Turns the stroke of an air piston into the radial motion of three gripper jaws. Heights are from the floor on which the jaws slide, with the jaws open.

- Jaws: three at 120°, each with a slanted T-slot 6.6 wide and 2.5 thick, a mouth 4 wide and lips 2.45 thick. The slot's outer wall leans inward at 52° to the floor and passes radius 17.06 at height 7.98.
- Bush: bore 16 H7, from −0.2 to −10.2, with a lip seal below it.
- Piston: 16 mm pilot with its floor at −19.3, an O-ring round the rod, and an M6 bolt from below that reaches 7.5 in.
- Cover underside at 14. The pocket is 25 across; from it the jaws' slots, 10 wide, run outward.
- Motion: 7.68 down and back, each in 0.1 s.
- Load, at 7 bar: 1,234 N pull, 1,374 N push, shared by the jaws.
- Assembly: lowered from above; the last few millimetres go straight down into the jaws.
- H1 grease. 600 a year.

Pull and push must both reach the jaws, so each of three arms ends in a T-shaped hook. Head and rod are one piece of 16MnCr5, turned from bar. The hooks are milled by indexing, then everything that slides is case-hardened and ground, and the rod is hard-chromed.

A hook is 6 mm wide and 2.4 mm thick, 0.1 less than its slot. The stem is 2.6 mm wide. One third of the pull, 411 N, becomes 668 N square to the slope and puts 36 MPa on it. Radii of 0.5 mm join it to hook and hub and stay clear of the 4 mm mouth.

Beside each stem the hub is cut back 5.5 mm from the hook's back. That clears the jaw's lips by 0.6 mm and lets a grinding wheel reach the shoulders. The head is 31.6 mm across, which trims the hooks' tips so that they can drop into the slots. At 5.6 mm high it stays 0.4 mm under the cover.

The model, in CadQuery:

```python
"""Wedge. Its origin is the middle of the underside of its head, 7.98 above the jaws' floor with the jaws open."""

from math import cos, radians, sin, tan
import cadquery as cq

ROD_D = 16
STROKE = 6  # of each jaw
WEDGE_ANGLE = 52  # from the jaw's path; at 5 bar keeps a grip of 650 N, all jaws together, up to a friction of 0.15, with 45 N of seal drag
SLOPE = tan(radians(WEDGE_ANGLE))
PISTON_STROKE = STROKE * SLOPE
JAWS = 3
EDGE = 0.4
MOUTH = 0.2  # chamfer at a hole's mouth
DRILL_POINT = 140
LEAD_L = 1.2  # lead-in wherever a seal slides on; each mouth clears its seal
ROD_LEAD = 0.45
ROD_THREAD = (6, 1, 10, 13)  # M6
BODY_H = 50.5
GUIDE_DEPTH = 14
GUIDE_Z = BODY_H - GUIDE_DEPTH
BORE_TOP = 32.5
BEARING_Z = 22.5
WEDGE_GAP = 0.3  # over the pocket's floor when shut
WEDGE_Z = GUIDE_Z + WEDGE_GAP + PISTON_STROKE
WEDGE_D, WEDGE_H = 31.6, 5.6  # the rim trims the hooks' tips, so that they drop into the jaws' slots from above
HUB_D, ARM_W, ARM_FILLET = 22, 7, 4.5
HOOK_R = 17  # where the back of a hook meets the plane of the head's underside
HOOK_W, HOOK_T = 6, 2.4
STEM_W, STEM_L, STEM_R = 2.6, 3.1, 0.5  # the stem runs into the hook and into the hub with a radius
ROD_PLAY = 0.05  # hard chrome takes up 0.02
ROD_RELIEF_D, ROD_RELIEF_W = 15.2, 1
PISTON_H = 12.5
PISTON_Z = BORE_TOP - PISTON_H
END_GAP = 0.3
NEST_Z = BEARING_Z - PISTON_Z - END_GAP
PILOT_DEPTH = 5
ROD_L = WEDGE_Z - PISTON_Z - NEST_Z + PILOT_DEPTH


def point_length(d):
    return d / 2 / tan(radians(DRILL_POINT / 2))


def turned(points):
    """A profile of radii and heights, revolved about Z."""
    return cq.Workplane("XZ").polyline(points).close().revolve(360, (0, 0, 0), (0, 1, 0))


def blind_hole(sizes, mouth=MOUTH):
    """What drill, chamfer and tap or reamer take away, down from z = 0."""
    d, under, depth, drilled = sizes
    core = (d - under) / 2
    return turned([(0, 0), (d / 2 + mouth, 0), (d / 2, -mouth), (d / 2, -depth), (core, -depth), (core, -drilled),
                   (0, -drilled - point_length(2 * core))])


def hook_plane(x, z):
    """Square to the slope, through the back of a hook at (x, z): its x runs across, its y into the wedge."""
    return cq.Plane(origin=(x, 0, z), xDir=(0, 1, 0),
                    normal=(-cos(radians(WEDGE_ANGLE)), 0, sin(radians(WEDGE_ANGLE))))


def rod_profile():
    """Radius and height of the rod, from its end up to the head."""
    r = (ROD_D - ROD_PLAY) / 2
    return [(r - ROD_LEAD, -ROD_L), (r, LEAD_L - ROD_L), (r, -ROD_RELIEF_W),
            (ROD_RELIEF_D / 2, -ROD_RELIEF_W), (ROD_RELIEF_D / 2, 0)]


def wedge_head():
    """Three arms on a round hub, out of a turned head."""
    star = cq.Workplane("XY").circle(HUB_D / 2).extrude(WEDGE_H)
    arm = cq.Workplane("XY").box(WEDGE_D, ARM_W, WEDGE_H, centered=(False, True, False))
    for k in range(JAWS):
        star = star.union(arm.rotate((0, 0, 0), (0, 0, 1), k * 360 / JAWS))
    star = star.edges("|Z").filter(lambda e: e.Center().Length < WEDGE_D / 2).fillet(ARM_FILLET)
    return star.intersect(cq.Workplane("XY").circle(WEDGE_D / 2).extrude(WEDGE_H))


def hook_cutter():
    """What is cut away around a hook and its stem."""
    top = HOOK_T + STEM_L
    right = [(WEDGE_D / 2, top - WEDGE_D / 2), (WEDGE_D / 2, top), (STEM_W / 2, top), (STEM_W / 2, HOOK_T),
             (HOOK_W / 2, HOOK_T), (HOOK_W / 2, 0)]
    left = [(-x, y) for x, y in reversed(right)]
    profile = (
        cq.Sketch()
        .polygon(right + left + right[:1])
        .vertices(cq.selectors.BoxSelector((-STEM_W, HOOK_T / 2, -1), (STEM_W, top + 1, 1)))
        .fillet(STEM_R)
    )
    return cq.Workplane(hook_plane(HOOK_R, 0)).placeSketch(profile).extrude(WEDGE_D / 2, both=True)


wedge = wedge_head()

# Lead-in under the tips
wedge = wedge.cut(turned([(WEDGE_D / 2 - EDGE, 0), (WEDGE_D / 2 + EDGE, 0), (WEDGE_D / 2 + EDGE, 2 * EDGE)]))

# Each arm ends in a slanted T-shaped hook. Beside it the hub is cut back, for the jaw and for the wheel that grinds
# the shoulders from the side
cutter = hook_cutter()
for k in range(JAWS):
    wedge = wedge.cut(cutter.rotate((0, 0, 0), (0, 0, 1), k * 360 / JAWS))

# Rod, tapped for the piston bolt
wedge = wedge.union(turned([(0, -ROD_L), *rod_profile(), (0, 0)]))
wedge = wedge.cut(blind_hole(ROD_THREAD).rotate((0, 0, 0), (1, 0, 0), 180).translate((0, 0, -ROD_L)))

result = wedge
```
